This hull carries every other part of a small four-wheeled robot and keeps out dust and water jets. Sizes are in mm from the ground under the middle of the wheelbase, x backward and z up. Axle bearings, 24 in diameter and 6 wide, sit in both flanks at x ±97.5, z 85, from 60 to 66 off the middle plane. Two crosswise motors, 32 in diameter and 132 long, lie at x ±20.6, z 85, each screwed by its face to the opposite flank from the other. A battery of 76 x 87 x 41, centred at x 84, leaves downward. A lid closes the top at z 110, and belt covers close the flanks at 66. In front, a camera drum 48 in diameter and 114 long turns on 12 mm pins at x -123, z 80. One wheel may push up with 240 N, 147 off the middle. Nothing may hang below z 45. Fifty are needed a year.

Bearings, motors and camera drum must all line up across one body, so I mill it from a single block of 6061. At fifty a year a casting pattern would not pay, and every seat would still need machining.

The side walls are 5 thick and swell inward behind the rear bearings, where 5 mm could not hold a 6 mm wide ring and its shoulder. The motors are 132 long and the room between the walls is 122. Each therefore enters through a 33 mm opening in the far wall, with a notch below for its leads.

The floor is 9 thick where screws need thread, and pocketed to 2.5 between them. The main room's corners have a radius of 6.5, so a cutter up to 13 mm in diameter can reach 51 mm down. The top edge of the 4.5 mm end walls takes a 2 mm seal groove and keeps 1.25 on each side of it. Two ears, 8 thick, reach forward and leave 1.2 mm beside each end of the drum.

The model, in CadQuery:

```python
"""Tub."""

import math
import cadquery as cq

AXLE_X = 97.5
AXLE_Z = 85
MOTOR_X = 20.6
MOTOR_D = 32
MOTOR_PCD = 26
MOTOR_PILOT = 18
LEAD_NOTCH_W, LEAD_NOTCH_Z = 14, 60  # a motor's three leads go into the tub first, plugs on, and lie in this notch while the motor slides in over them
SADDLE_Y = 30
SADDLE_SCREW = 19.5
IDLER_X = 54.5
LONG_IDLER_Z = 89.7
SHORT_IDLER_Z = 76.5
BELLY, TUB_TOP, DECK_T = 50, 110, 3
NOSE_X = -118
FRONT_X = -90
TAIL_X = 146
TUB_Y = 66
NOSE_Z, NOSE_R, DECK_Z = (BELLY + TUB_TOP) / 2, (TUB_TOP - BELLY) / 2, TUB_TOP + DECK_T
SIDE_WALL, END_WALL, FLOOR, SHELF, EAR_Y, CORNER = 5, 4.5, 2.5, 59, 58, 6.5
WALL_Y = TUB_Y - SIDE_WALL
GROOVE_W = 2
GROOVE_DEEP = 1.15
CASE_SCREWS = [(-140, NOSE_Z), (-35, 56.5), (35, 56.5), (0, 103), (132, NOSE_Z)]
CASE_DOWELS = [(-110, 57.5), (110, 57.5)]
FLOOR_POCKETS = [(-78, -46, -22, 22), (-78, -64.5, -39, 39), (-43, 31, -23, 23), (-42, 40, 38, 58), (-42, 40, -58, -38)]
DECK_END_SCREWS = [(-86, 32), (-86, -32), (142, 26), (142, -26)]
DECK_SIDE_X, DECK_SIDE_Y, DECK_POST_R = 48, 63, 6.5  # the deck's cord runs inside all its screws
BATTERY_X, BATTERY = 84, (76, 87, 41)
HATCH_SEAL = (84, 115)
FINGER_NOTCHES = (26, 108)
HATCH_SCREWS = [(x, y) for x in (-36, 0, 36) for y in (-62, 62)] + [(-47, 0), (47, 0)]
BRACKET_SCREWS = [(x, y) for x in (-20, 20) for y in (-52.5, 52.5)]
DRIVE_BOARD_X = -61.5
DRIVE_BOARD_HOLES = [(x, k * y) for x, y in ((-7.5, 46), (14, 41.5)) for k in (-1, 1)]
SWITCH_AT, CHARGE_AT, REAR_CAMERA_AT, VENT_AT, STOP_AT = (-46, 98), (-46, 72), (0, 88), (46, 101), (46, 76)  # y and z on the rear wall
BUMPER_T = 9
BUMPER_Y = 58
HEAD_LEAD = (-75, 87)
LEAD_CLIP = (-94, 60.5)
HEAD_LEAD_HOLE = 9
HEAD_X = -123
HEAD_PIN_D = 12
HEAD_PIN_SCREW = 9.2
HEAD_STOP_R = 20.3
EAR_WAY, EAR_WAY_TOP = (6.6, 4), 77  # the head's lead is threaded through the left ear first, and lies in this channel while the head goes up into place
GUARD_Y, GUARD_T, GUARD_SCREW = 62.5, 8, (-94, 32)
UP = (0, 0, 1)
DOWN = (0, 0, -1)
LEFT = (0, -1, 0)
BACK = (1, 0, 0)
COARSE = {2: 0.4, 2.5: 0.45, 3: 0.5, 4: 0.7, 5: 0.8, 6: 1, 8: 1.25, 12: 1.75, 16: 2}
CLEAR = {2: 2.4, 2.5: 2.9, 3: 3.4, 4: 4.5, 5: 5.5, 8: 8.4}
LEAD_IN = 0.4
TIGHT = 0.02
SLIDING = 0.01


def Holes(kind, d, depth, out, spots, through=False, pitch=0):
    return kind, d, depth, out, spots, through, pitch


def facing(at, out):
    return cq.Location(cq.Plane(origin=at, normal=out))


def circle_of(d, count, start=0):
    return [(d / 2 * math.cos(a), d / 2 * math.sin(a)) for a in (math.radians(start + 360 * k / count) for k in range(count))]


def drill(body, *sets):
    """Cuts sets of holes in the body. A blind thread has its core drilled two pitches deeper, a blind reamed hole 1 mm."""
    for kind, d, depth, out, spots, through, pitch in sets:
        wall, tip = [(d / 2, 0), (d / 2, -depth)], 0
        if kind == "seat":
            wall = [(d / 2 + LEAD_IN, 0), (d / 2, -LEAD_IN), (d / 2, -depth)]
        if kind == "tap" and not through:
            pitch = pitch or COARSE[d]
            wall += [((d - pitch) / 2, -depth), ((d - pitch) / 2, -depth - 2 * pitch)]
        if kind == "ream" and not through:
            size = round(d - 0.2, 1)
            wall += [(size / 2, -depth), (size / 2, -depth - 1)]
            tip = 0.3 * size
        profile = [(0, 0), *wall, (0, wall[-1][1] - tip)]
        hole = cq.Workplane("XZ").polyline(profile).close().revolve(360, (0, 0, 0), (0, 1, 0)).val()
        body = body.cut(cq.Workplane("XY").newObject([hole.moved(facing(at, out)) for at in spots]))
    return body


def rounded_block(at, length, width, height, radius):
    """A block with rounded upright edges, standing on the given point."""
    return cq.Workplane("XY", origin=at).box(length, width, height, centered=(True, True, False)).edges("|Z").fillet(radius)


def groove_along(line):
    """A cord's groove, along the given outline."""
    wires = line.offset2D(GROOVE_W / 2) + line.offset2D(-GROOVE_W / 2)
    return cq.Workplane("XY").newObject(wires).toPending().extrude(GROOVE_DEEP)


DECK_POSTS = DECK_END_SCREWS + [(i * DECK_SIDE_X, k * DECK_SIDE_Y) for i in (-1, 1) for k in (-1, 1)]
DECK_SCREWS = DECK_POSTS + [(AXLE_X, k * DECK_SIDE_Y) for k in (-1, 1)]


def tub_room():
    return (
        cq.Sketch()
        .push([((FRONT_X + TAIL_X) / 2, 0)])
        .rect(TAIL_X - FRONT_X - 2 * END_WALL, 2 * WALL_Y)
        .reset()
        .push(DECK_POSTS)
        .circle(DECK_POST_R, mode="s")
        .reset()
        .push([(AXLE_X, WALL_Y + 35.5), (AXLE_X, -WALL_Y - 35.5)])
        .circle(40, mode="s")  # the walls swell behind the rear bearings
        .reset()
        .clean()
        .vertices()
        .fillet(CORNER)
        .reset()
    )


def deck_seal_line():
    return tub_room().wires().val().offset2D(END_WALL / 2)[0]


def hatch_seal_line():
    line = cq.Sketch().push([(BATTERY_X, 0)]).rect(*HATCH_SEAL).reset().vertices().fillet(10).reset()
    return line.wires().val()


def idler_spots(side):
    """x and z of the screws of that side's idlers: the long belt's, then the short belt's."""
    return [(side * IDLER_X, LONG_IDLER_Z), (-side * IDLER_X, SHORT_IDLER_Z)]


def tub_side_holes(side):
    """side is -1 for the left wall, where the motor drives the rear axle, and 1 for the right, where it drives the front axle."""
    out, y, axles = (0, side, 0), side * TUB_Y, (-AXLE_X, AXLE_X)
    return [Holes("seat", 24 + SLIDING, 6, out, [(x, y, AXLE_Z) for x in axles]),  # 6901 bearings, H7
            Holes("counterbore", 19, 6.6, out, [(x, y, AXLE_Z) for x in axles]),
            Holes("seat", HEAD_PIN_D, TUB_Y - EAR_Y, out, [(HEAD_X, y, NOSE_Z)], True),
            Holes("tap", 3, 5.75, out, [(x, y, z) for x, z in (*CASE_SCREWS[:3], (HEAD_X - HEAD_PIN_SCREW, NOSE_Z))]),  # blind, in the ear and the floor
            Holes("tap", 3, SIDE_WALL, out, [(x, y, z) for x, z in CASE_SCREWS[3:]], True),
            Holes("ream", 3 - TIGHT, 4, out, [(x, y, z) for x, z in CASE_DOWELS]),
            Holes("counterbore", MOTOR_PILOT + 0.05, SIDE_WALL, out, [(-side * MOTOR_X, y, AXLE_Z)], True),
            Holes("drill", CLEAR[3], SIDE_WALL, out, [(u - side * MOTOR_X, y, AXLE_Z + v) for u, v in circle_of(MOTOR_PCD, 4, 45)], True),
            Holes("tap", 4, SIDE_WALL + 3, out, [(x, y, z) for x, z in idler_spots(side)], True),
            Holes("tap", 3, TUB_Y - EAR_Y, out, [(HEAD_X, y, NOSE_Z - side * HEAD_STOP_R)], True)]


SADDLE_SCREWS = [(-side * MOTOR_X + k * SADDLE_SCREW, -side * SADDLE_Y) for side in (-1, 1) for k in (-1, 1)]
GUARD_SEAT = DECK_Z - GUARD_T - NOSE_Z
TUB_HOLES = [
    Holes("tap", 3, 6, UP, [(x, y, TUB_TOP) for x, y in DECK_SCREWS]),
    *[Holes("tap", 3, 7, (0, 0, k), [(GUARD_SCREW[0], y * GUARD_SCREW[1], NOSE_Z + k * GUARD_SEAT) for y in (-1, 1)]) for k in (-1, 1)],
    Holes("tap", 3, 5.5, UP, [(x, y, SHELF) for x, y in SADDLE_SCREWS] + [(DRIVE_BOARD_X + x, y, SHELF) for x, y in DRIVE_BOARD_HOLES]),  # 2.5 mm of floor stay under these, but 1.35 where the hatch's seal groove passes under the edge of one
    Holes("tap", 3, 5.75, DOWN, [(BATTERY_X + x, y, BELLY) for x, y in HATCH_SCREWS]),
    Holes("tap", 3, SHELF - BELLY, DOWN, [(BATTERY_X + x, y, BELLY) for x, y in BRACKET_SCREWS], True),  # inside the hatch's seal
    *tub_side_holes(-1), *tub_side_holes(1),
    Holes("tap", 3, 5.75, LEFT, [(LEAD_CLIP[0], -TUB_Y, LEAD_CLIP[1])]),
    Holes("drill", HEAD_LEAD_HOLE, SIDE_WALL, LEFT, [(HEAD_LEAD[0], -TUB_Y, HEAD_LEAD[1])], True)]
TUB_REAR_HOLES = [*[Holes("tap", d, END_WALL, BACK, [(TAIL_X, *at)], True, pitch) for d, pitch, at in ((12, 1, VENT_AT), (16, 1, STOP_AT), (10, 0.75, CHARGE_AT))],
                  Holes("drill", 12.2, END_WALL, BACK, [(TAIL_X, *SWITCH_AT)], True),
                  Holes("drill", 20.25, END_WALL, BACK, [(TAIL_X, *REAR_CAMERA_AT)], True),  # and held by its back nut
                  Holes("tap", 3, 11, BACK, [(TAIL_X, k * BUMPER_Y, BELLY + BUMPER_T / 2) for k in (-1, 1)])]

bay = (  # room for the camera head, between the ears
    cq.Sketch()
    .push([(FRONT_X - 40, 0)])
    .rect(80, 2 * EAR_Y)
    .reset()
    .push([(FRONT_X, k * GUARD_SCREW[1]) for k in (-1, 1)])
    .circle(8, mode="s")  # ribs for the guard's screws
    .reset()
    .clean()
    .vertices()
    .fillet(CORNER)
    .reset()
)

# for the other side's motor and its leads
opening_r, notch_r, notch_end = (MOTOR_D + 1) / 2, LEAD_NOTCH_W / 2, LEAD_NOTCH_Z - AXLE_Z
notch_top = -math.sqrt(opening_r**2 - notch_r**2)
opening = (
    cq.Workplane("XZ", origin=(0, SIDE_WALL / 2, 0))
    .moveTo(notch_r, notch_top)
    .threePointArc((0, opening_r), (-notch_r, notch_top))
    .lineTo(-notch_r, notch_end + notch_r)
    .threePointArc((0, notch_end), (notch_r, notch_end + notch_r))
    .close()
    .extrude(SIDE_WALL)
    .edges("|Y")
    .edges(">Z")
    .fillet(2)
)

# the body as seen from the side: a round nose and a square tail
tub = (
    cq.Workplane("XZ", origin=(0, TUB_Y, 0))
    .moveTo(NOSE_X, BELLY)
    .lineTo(TAIL_X, BELLY)
    .lineTo(TAIL_X, TUB_TOP)
    .lineTo(NOSE_X, TUB_TOP)
    .threePointArc((NOSE_X - NOSE_R, NOSE_Z), (NOSE_X, BELLY))
    .close()
    .extrude(2 * TUB_Y)
)
tub = tub.cut(cq.Workplane("XY", origin=(0, 0, SHELF)).placeSketch(tub_room()).extrude(TUB_TOP - SHELF))
tub = tub.cut(cq.Workplane("XY").placeSketch(bay).extrude(TUB_TOP))
for z in (NOSE_Z + GUARD_SEAT, NOSE_Z - GUARD_SEAT - GUARD_T):  # seats of the guard bars
    tub = tub.cut(rounded_block((FRONT_X - 40, 0, z), 80, 2 * GUARD_Y + 0.6, GUARD_T, 3.2))
tub = tub.cut(rounded_block((HEAD_X, -EAR_Y, BELLY), EAR_WAY[0], 2 * EAR_WAY[1], EAR_WAY_TOP - BELLY, 3.2))
for side in (-1, 1):  # each motor goes in through the far wall, and its brake stays in the opening
    tub = tub.cut(opening.translate((side * MOTOR_X, side * (TUB_Y - SIDE_WALL / 2), AXLE_Z)))
for x0, x1, y0, y1 in FLOOR_POCKETS:
    tub = tub.cut(rounded_block(((x0 + x1) / 2, (y0 + y1) / 2, BELLY + FLOOR), x1 - x0, y1 - y0, SHELF - BELLY - FLOOR, CORNER))
for length, width in ((BATTERY[0] + 1, BATTERY[1] + 1), FINGER_NOTCHES):  # the battery goes in from below
    tub = tub.cut(rounded_block((BATTERY_X, 0, BELLY), length, width, SHELF - BELLY, CORNER))
tub = tub.cut(groove_along(deck_seal_line()).translate((0, 0, TUB_TOP - GROOVE_DEEP)))
tub = tub.cut(groove_along(hatch_seal_line()).translate((0, 0, BELLY)))
tub = drill(tub, *TUB_HOLES, *TUB_REAR_HOLES)

result = tub
```
